A robot arm's shoulder has a geared motor on each side, facing inward. Each motor needs an upright to hold it on the turning base.

Datum: the motor's axis; angles run from forward, upward positive.

- Motor: 22 mm pilot, four M3 threads on a 28 mm circle, at 0, 90, 180 and 270°, on the outer side.
- Links pass close inside: nothing may stand out from the inner face there.
- Base plate: 73.1 mm below, with 3.4 mm holes 7 and 84 mm behind.
- Buffer posts, M4, at 26 mm radius: at 199° on the right upright, seen from behind the arm, and at 220° on the left.
- Right only: an M5 position switch at 30 mm radius, 165°.
- Leads crossing inward: on the right about 15 mm behind and 36 mm below, and 34 mm behind and 55 mm below; on the left about 34 mm behind and 46 mm below.
- Load: 6 N m from a stalled motor.
- 400 a year, half for each side.

Left and right differ only in a few holes, so one piece carries them all and serves both sides. The motor's holes are countersunk from both faces, which keeps the screws flush whichever face lies inward.

That sets the thickness. Two countersinks take 1.7 mm each; 4.8 mm plate leaves a 1.4 mm land between them, while in 3 mm plate they would meet.

The outline is laser-cut from 6061, with stock left on the foot. The foot is then milled square, since it alone sets the motor's height and keeps the shaft level. Two M3 threads enter it from below, 77 mm apart, and a stalled motor pulls on them with 6 / 0.077 = 78 N.

A large window between shaft and foot lets the leads through and saves weight. Both buffer threads and the switch's thread go right through the plate, so they too work from either side.

The part in CadQuery (millimetres):

```python
"""Cheek."""

from math import asin, atan2, cos, degrees, radians, sin
import cadquery as cq


def polar(r, angle, about=(0, 0)):
    return (about[0] + r * cos(radians(angle)), about[1] + r * sin(radians(angle)))


def ring_of(count, diameter, start=0):
    return [polar(diameter / 2, start + 360 * k / count) for k in range(count)]


T23 = 2.28
T30 = 3.04
T48 = 4.76
T63 = 6.35
PITCH = {2.5: 0.45, 3: 0.5, 4: 0.7, 5: 0.8, 6: 1, 8: 1.25}
CLEAR = {2.5: 2.9, 3: 3.4, 4: 4.5, 5: 5.5, 6: 6.6}
SUNK = {3: 6.8, 4: 9}  # seats of ISO 10642 heads
LOWER_TOP, COLUMN_HEIGHT = 28.5, 60
UPPER_UNDER = LOWER_TOP + COLUMN_HEIGHT
UPPER_TOP = UPPER_UNDER + T23
GEARHEAD_PILOT = 22
GEARHEAD_PCD = 28
BASE_TOP = UPPER_TOP + T30
SLEW_RING = 12
SLEW_STEP = 1
FLOOR_UNDER = BASE_TOP + SLEW_RING + SLEW_STEP
FLOOR_TOP = FLOOR_UNDER + T63
TURRET_TOP = FLOOR_TOP + T48
SHOULDER = (71, 191)
TAIL = 31
UPPER_ANGLE, FORE_ANGLE = 92, -38
SHOULDER_RANGE, CRANK_RANGE = (-3, 87), (-48, 43)
CHEEK_FOOT = TURRET_TOP - SHOULDER[1]
CHEEK_SCREWS_F = (-7, -84)
ARM_HUB_D = 28
ROD_EYE = 6
BUFFER_R = 26
BUFFER_D = 9
UPPER_BACK = ((-14.5, 8), (17, 47))
CRANK_FLANK = (polar(ARM_HUB_D / 2 - 0.02, 75), polar(ROD_EYE - 0.02, 75, (TAIL, 0)))


def buffer_on(a, b, r=BUFFER_R, d=BUFFER_D):
    """The angle at which a buffer of diameter d, r from the axis, touches the edge from a to b."""
    heading = atan2(b[1] - a[1], b[0] - a[0])
    return degrees(heading + asin((a[1] * cos(heading) - a[0] * sin(heading) + d / 2) / r))


SHOULDER_BUFFER = UPPER_ANGLE - SHOULDER_RANGE[0] + buffer_on(*UPPER_BACK)
CRANK_BUFFER = FORE_ANGLE - CRANK_RANGE[0] + 180 + buffer_on(*CRANK_FLANK)
HALL_D = 5
SHOULDER_HALL = polar(30, 165)


def rounded(corners):
    """A plate whose corners are (x, y, a radius of their own)."""
    plate = cq.Workplane("XY").polyline([(x, y) for x, y, _ in corners]).close().extrude(T48)
    for x, y, r in corners:
        plate = plate.edges(cq.selectors.NearestToPointSelector((x, y, T48 / 2))).fillet(r)
    return plate


outline = rounded([(-1, CHEEK_FOOT, 0.5), (0, -61, 6), (30, -4, 24), (15, 22.5, 24), (-34, 22.5, 3), (-38, 18, 3), (-60, 12, 20), (-87, 1, 8), (-92, -20, 8), (-92, CHEEK_FOOT, 0.5)])
window = rounded([(5, -30, 4), (-13, -65, 5), (-66, -65, 10), (-76, -50, 10), (-60, -30, 10)])

screws = ring_of(4, GEARHEAD_PCD)
buffers = [polar(BUFFER_R, a) for a in (SHOULDER_BUFFER, CRANK_BUFFER)]
foot_taps = [(f, 0) for f in CHEEK_SCREWS_F]

result = (
    outline.cut(window)
    .faces(">Z").workplane(origin=(0, 0, 0))
    .hole(GEARHEAD_PILOT + 0.2)
    .pushPoints(screws).cskHole(CLEAR[3], SUNK[3], 90)
    .pushPoints(buffers).hole(4)
    .pushPoints([SHOULDER_HALL]).hole(HALL_D)
    .faces("<Z").workplane(origin=(0, 0, 0))
    .pushPoints(screws).cskHole(CLEAR[3], SUNK[3], 90)
    .faces("<Y").workplane(origin=(0, CHEEK_FOOT, T48 / 2))
    .pushPoints(foot_taps).hole(3, 8.5)
    .pushPoints(foot_taps).hole(3 - PITCH[3], 8.5 + 2 * PITCH[3])
)
```
